A brush motor lies inside a square tube, 60 mm outside and 56 inside, and drives a belt beyond the tube's end. This part closes that end and carries the motor. The motor presses on its inner face, and a pulley housing on its outer face; four M4 screws on a 40 mm circle, at 0, 90, 180 and 270 degrees, draw the two together. The housing's 28 mm spigot passes through the part. To tension the belt, both must slide together 1.8 mm either way along the belt's line (x). The part is also the anchor for the tube. From the tube's axis, two M5 screws enter from the +x side at y ±10, one M4 from the top at x 15, and two M4 from below at x ±15. All five lie 5 mm in from the tube's end, and the part's outer face is flush with that end. The belt pulls with up to 200 N, 62 mm outside the part. It gets wet. 200 a year.

The sliding fit and the side threads call for a solid block, so I laser-cut it from 10 mm 6061-T6 plate and then drill and tap the edges. Ten millimetres leaves 2.5 mm of metal on each side of an M5 thread.

The outline is 55.6 mm square, 0.2 mm clear of the tube at each side.

The spigot runs in a slot 28.4 wide that is lengthened by 3.6 mm, so it can move along the belt's line but hardly across it. The screws at 90 and 270 degrees get slots 5 mm wide with the same travel. The other two lie on the sliding line, and share one long slot that runs into the central opening.

Clamped between motor and housing, the plate holds by friction. Four M4 screws at 2 kN and a friction of 0.15 give 1.2 kN, against 200 N of belt pull.

The M5 threads are 10 deep at y ±10, where the round opening curves away from them.

The part in CadQuery (millimetres):

```python
"""Motor flange."""

import cadquery as cq

SLOTS = (-10, 10)
TUBE_W = 60
TUBE_WALL = 2
PLUG_T = 10
BRUSH_PCD = 40
PLUG_SCREW_U = 15
MOTOR_SLIDE = 1.8
NOSE_SPIGOT = 28
SLIDE_SLOT = 5


PLUG_W, PLUG_TAP = TUBE_W - 2 * TUBE_WALL - 0.4, 10
PLUG_HOLES = [(PLUG_SCREW_U, 1), (PLUG_SCREW_U, -1), (-PLUG_SCREW_U, -1)]  # M4: its x, and whether it is in the top (1) or the underside (-1)


def plug_blank():
    return cq.Workplane("XY").rect(PLUG_W, PLUG_W).extrude(PLUG_T).edges("|Z").fillet(2)


def housing_plug():
    """The plate that closes an end of the tube, tapped in its edges for the two M5 and three M4 screws."""
    side = [(v, 0) for v in SLOTS]
    plug = (
        plug_blank()
        .copyWorkplane(cq.Workplane("YZ", origin=(PLUG_W / 2, 0, PLUG_T / 2)))
        .pushPoints(side)
        .hole(5, PLUG_TAP)
        .pushPoints(side)
        .hole(4.2, PLUG_TAP + 2)
    )
    for u, s in PLUG_HOLES:
        seat = cq.Plane(origin=(u, s * PLUG_W / 2, PLUG_T / 2), xDir=(1, 0, 0), normal=(0, s, 0))
        plug = (
            plug.copyWorkplane(cq.Workplane(seat))
            .pushPoints([(0, 0)])
            .hole(4, PLUG_TAP)
            .pushPoints([(0, 0)])
            .hole(3.3, PLUG_TAP + 1.5)
        )
    return plug


# slots for the pulley housing's spigot and the motor's screws
spigot_slot = (
    cq.Workplane("XY")
    .slot2D(2 * MOTOR_SLIDE + NOSE_SPIGOT + 0.4, NOSE_SPIGOT + 0.4)
    .extrude(PLUG_T)
)
long_slot = (
    cq.Workplane("XY")
    .slot2D(BRUSH_PCD + 2 * MOTOR_SLIDE + SLIDE_SLOT, SLIDE_SLOT)
    .extrude(PLUG_T)
)
screw_slots = (
    cq.Workplane("XY")
    .pushPoints([(0, -BRUSH_PCD / 2), (0, BRUSH_PCD / 2)])
    .slot2D(2 * MOTOR_SLIDE + SLIDE_SLOT, SLIDE_SLOT)
    .extrude(PLUG_T)
)

result = housing_plug().cut(spigot_slot).cut(long_slot).cut(screw_slots)
```
